Design the pin on which a robot's leg swings at its lower end, 90° each way. Measure down from the flat floor of a 6 mm bore in the leg's hub. The hub's face is 3.5 mm down. A fixed plastic bush, 6 mm bore and 12 mm flange, occupies 4.5 to 8.5 mm.

The pin goes in from below and must turn with the hub, which has an M3 thread 6 mm deep above that floor. It carries about 110 N sideways. It must never carry thrust, though the heights scatter by ±0.4 mm from robot to robot. It should still catch the bush if the leg is pulled upward. Dust-free floor, no lubrication, twelve a year.

No thrust means that the pin floats endwise in the bush. It is 9.5 mm long under its head: 3.5 in the hub, 1 of gap, 4 of bush and 1 more of gap. Either gap outlasts the 0.4 mm scatter. The 12 × 1.5 mm head catches the bush's flange if the leg lifts.

A 3.2 mm hole takes an M3 × 16 screw, which pulls the end face against the bore's floor and leaves 5 mm in the thread. That grip makes the pin turn with the hub, so wear happens in the bush.

The shank is 5.97 mm all along, for an easy fit in hub and bush. It is turned from 303 stainless, which runs dry in plastic without rusting. At the hub's face, 110 N acts 3 mm away: 330 / 19.2 mm³ = 17 MPa.

The part in FreeCAD (millimetres):

```python
"""Pivot pin, head down: z = 0 is the head's lower face, z points up, and the floor of the hub's bore is at z = 11."""

import FreeCAD as App
import Part
from FreeCAD import Vector

LUG_FACE = 18.2  # from the middle of the servo that swings the leg up to its mounting face
DISC_FACE = 24.8
CAP_HOLE = 3.2
LEAD_IN = 0.3
HIP_WEB = 24
PIVOT_T = 4
PIVOT_BORE, PIVOT_DEEP = 6, 3.5  # the pin's whole end bears on this bore's flat floor
PIVOT_D, PIVOT_HEAD, PIVOT_FLOAT = PIVOT_BORE - 0.03, (12, 1.5), 1  # the pin takes side loads only, and floats endwise in its bush
BUSH_T = 1
PLATE = 3
DECK_Z, BODY_DEPTH = 350, 106
BELLY_Z = DECK_Z - BODY_DEPTH
HIP_MOUNT_T = 4  # plate between the robot's deck and that servo
YAW_Z = DECK_Z - PLATE - HIP_MOUNT_T - LUG_FACE
ROLL_Z = YAW_Z - DISC_FACE - HIP_WEB
PIVOT_FLOOR = PIVOT_DEEP - PIVOT_T - HIP_WEB  # height of the bore's floor from the leg's roll axis, which lies at ROLL_Z
PIVOT_L = ROLL_Z + PIVOT_FLOOR - BELLY_Z + BUSH_T + PIVOT_FLOAT

head_d, head_t = PIVOT_HEAD
pin = Part.makeCylinder(head_d / 2, head_t)
pin = pin.fuse(Part.makeCylinder(PIVOT_D / 2, PIVOT_L, Vector(0, 0, head_t))).removeSplitter()
rims = [e for e in pin.Edges
        if abs(e.CenterOfMass.z) < 1e-4 or abs(e.CenterOfMass.z - head_t - PIVOT_L) < 1e-4]
pin = pin.makeChamfer(LEAD_IN, rims)
pin = pin.cut(Part.makeCylinder(CAP_HOLE / 2, head_t + PIVOT_L + 2, Vector(0, 0, -1)))

result = pin
Part.show(result)
```
